At the left end of a chiller's condenser, one piece must hold 36 copper tubes and tie coil, fan and front post together; its share is half of about 6 kg, or 30 N, shaken by a fan at 40 turns a second. With x from the cabinet's middle, y forward from the fan shroud's front face and z from the coil's mid-height, in mm, the fins end at x -149 and the tubes lie at y 55.9, 77.5 and 99.2, 25 apart in height, from z -143.75 in the outer rows and z -131.25 in the middle one; they enter at 7.5 diameter and are expanded to 7.9. All screws are M4 at x -161: from the front through the post, rear face y 111.5, at z -152 and 153, and from the rear through the shroud at z -112, -40, 40 and 88, where a screw end at z 0 also needs room. The deck above begins at z 161.8, and 3,000 are needed a year.

The piece is a tube sheet and part of the frame at once. A channel does both: 1 mm galvanised sheet, punched and bent, with its web at x -150 beside the fins and a 19 mm flange at front and rear.

The flanges point outward, away from the fins. Turned inward they would cover part of the coil's face and block air. Outward they also leave the tube bends free between them.

The 36 holes are 7.8 mm. Tubes of 7.5 mm slide through, and expanding them to 7.9 mm locks them in the web, so the coil needs no other fixing at this end.

Screws come from the front and the rear, and threads in the flanges save the fitter from holding nuts behind them. Six holes are therefore extruded and tapped M4, which gives 2.2 mm of thread in place of 1 mm. A plain 7 mm hole at mid-height clears the end of the screw that joins shroud and fan mount. The plate is 322 mm high and ends just below the deck.

The part in CadQuery (millimetres):

```python
"""Left coil plate. Here the shroud's front face lies at y = 360, and the coil's mid-height at z = 262."""

from math import cos, radians
import cadquery as cq

SKIN, POST_T, BASE_T = 1, 1.5, 2  # sheet gauges
BASE_FRONT = 475
POST_FRONT = BASE_FRONT - BASE_T
POST_IN = POST_FRONT - POST_T
COIL_Y, COIL_Z, COIL_H, COIL_X, COIL_FLANGE_X, COIL_SCREW_X, COIL_PLATE_Z = 437.5, 262, 300, 150, 169, 161, (100, 422)
TUBE_PITCH = 25
TUBES = 12
LACING_HOLE = 7.8
ROW_PITCH = TUBE_PITCH * cos(radians(30))
SHROUD_Y = 360
SCREW_D = 4
COLLAR_L = 1.2
M4 = {
    "coil low": [(-COIL_SCREW_X, 110)],
    "coil high": [(-COIL_SCREW_X, 415)],
    "shroud": [(-COIL_SCREW_X, z) for z in (150, 350)],
    "stay": [(-COIL_SCREW_X, COIL_Z)],
    "stay feet": [(-COIL_SCREW_X, COIL_Z + k * 40) for k in (1, -1)],
}


def tube_at(row, k):
    """Condenser tube k, from below, of row 0 (rear) to 2; the middle row is staggered."""
    return COIL_Y + (row - 1) * ROW_PITCH, COIL_Z - COIL_H / 2 + TUBE_PITCH * (k + 0.25 + 0.5 * (row == 1))


def rods(d, places, y, length):
    """Cylinders from y towards the rear, or towards the front if the length is negative."""
    return cq.Workplane("XZ", origin=(0, y, 0)).pushPoints(places).circle(d / 2).extrude(length)


def block(x0, x1, y0, y1, r):
    """An upright block with its two edges at x1 rounded."""
    low, high = COIL_PLATE_Z
    return (
        cq.Workplane("XY", origin=(x0, y0, low))
        .box(x1 - x0, y1 - y0, high - low, centered=False)
        .edges("|Z and >X")
        .fillet(r)
    )


def make_left_coil_plate():
    # Bent channel, with inner radii of one thickness
    plate = block(-COIL_FLANGE_X, -COIL_X, SHROUD_Y, POST_IN, 2 * SKIN).cut(
        block(-COIL_FLANGE_X, -COIL_X - SKIN, SHROUD_Y + SKIN, POST_IN - SKIN, SKIN)
    )

    tubes = [tube_at(row, k) for row in range(3) for k in range(TUBES)]
    plate = plate.cut(
        cq.Workplane("YZ", origin=(-COIL_X, 0, 0)).pushPoints(tubes).circle(LACING_HOLE / 2).extrude(-SKIN)
    )

    # Extruded and tapped holes in the flanges
    front = M4["coil low"] + M4["coil high"]
    rear = M4["shroud"] + M4["stay feet"]
    return (
        plate.union(rods(SCREW_D + SKIN, front, POST_IN - SKIN, COLLAR_L))
        .union(rods(SCREW_D + SKIN, rear, SHROUD_Y + SKIN, -COLLAR_L))
        .cut(rods(SCREW_D, front, POST_IN, SKIN + COLLAR_L))
        .cut(rods(SCREW_D, rear, SHROUD_Y, -SKIN - COLLAR_L))
        .cut(rods(7, M4["stay"], SHROUD_Y, -SKIN))
    )


result = make_left_coil_plate()
```
